We need the front leg of a weight bench. Take the centre of its top end as datum.

- A level plate closes the top and carries the seat's rubber stop: up to 2,450 N downward.
- The frame's beam, a flat oval 80 wide and 40 deep, arrives level from behind with its axis 89 mm below the datum.
- The foot plate's level upper face is 342 mm below, centred 113 mm forward. It pushes up with as much as 3,000 N.
- A pivot tube, 34 mm in diameter and 80 long, lies across the leg's front face with its axis 314 mm below and 136 mm forward.
- From that pivot a strut 40 mm deep rises to a point 60 mm below and 47 mm forward. Its tube starts 60 mm up from the pivot and must not touch the leg.

Gym use, sweat; 2,000 a year.

The foot lies 113 mm ahead of the top, so the leg must lean or bend. I bend one piece of 80 x 40 x 2.5 flat-oval tube in S355, the section of the beam, with its 80 mm across the bench.

The top 137 mm stay straight and upright. The beam's joint ends 109 mm down, so it meets a straight length. Below that comes a 35 degree bend at 150 mm radius, nearly four times the tube's depth, which a tube bender makes without trouble.

The shin leans 35 degrees and the strut only 19, so they part from the pivot upward, with about 14 mm between them where the strut's tube begins.

The lower end is trimmed level after bending, so that it stands flat on the foot plate. The foot's push gives 3,000 × 113 = 339 Nm, or 55 MPa on a section modulus of 6,120 mm³.

The model, in CadQuery:

```python
"""Leg. The origin is the centre of its top end; x runs down and y to the rear."""

from math import cos, radians, sin, tan
import cadquery as cq

FRAME_OVAL = (80, 40, 2.5)
PLATE = 5
THIN = 4
NOSE = FRAME_OVAL[1] / 2
SOLE = 5
FLOOR = SOLE + PLATE
HINGE_Z = 354
LEG_STRAIGHT = 137
LEG_R = 150
LEG_RAKE = 35
BUMPER = (40, 15)
SEAT_Y = 22
LEG_TOP = HINGE_Z + SEAT_Y - THIN - BUMPER[1] - PLATE
KNEE_Z = LEG_TOP - LEG_STRAIGHT - LEG_R * tan(radians(LEG_RAKE / 2))
LEG_SHIN = (KNEE_Z - FLOOR) / cos(radians(LEG_RAKE)) - LEG_R * tan(radians(LEG_RAKE / 2))


def oval(width, depth, wall):
    return (
        cq.Workplane("YZ")
        .slot2D(width, depth, 90)
        .slot2D(width - 2 * wall, depth - 2 * wall, 90)
    )


def bent(section, first, radius, angle, last):
    """A tube that sets out along x and bends toward y."""
    side = 1 if angle > 0 else -1

    def on_arc(turn):
        a = radians(abs(turn))
        return first + radius * sin(a), side * radius * (1 - cos(a))

    path = (
        cq.Workplane("XY")
        .lineTo(first, 0)
        .threePointArc(on_arc(angle / 2), on_arc(angle))
        .polarLine(last, angle)
    )
    return section.sweep(path)


leg = bent(oval(*FRAME_OVAL), LEG_STRAIGHT, LEG_R, -LEG_RAKE, LEG_SHIN + NOSE)
below_floor = (
    cq.Workplane("YZ", origin=(LEG_TOP - FLOOR, 0, 0))
    .rect(400, 2 * FRAME_OVAL[0])
    .extrude(2 * FRAME_OVAL[1])
)

result = leg.cut(below_floor)
```
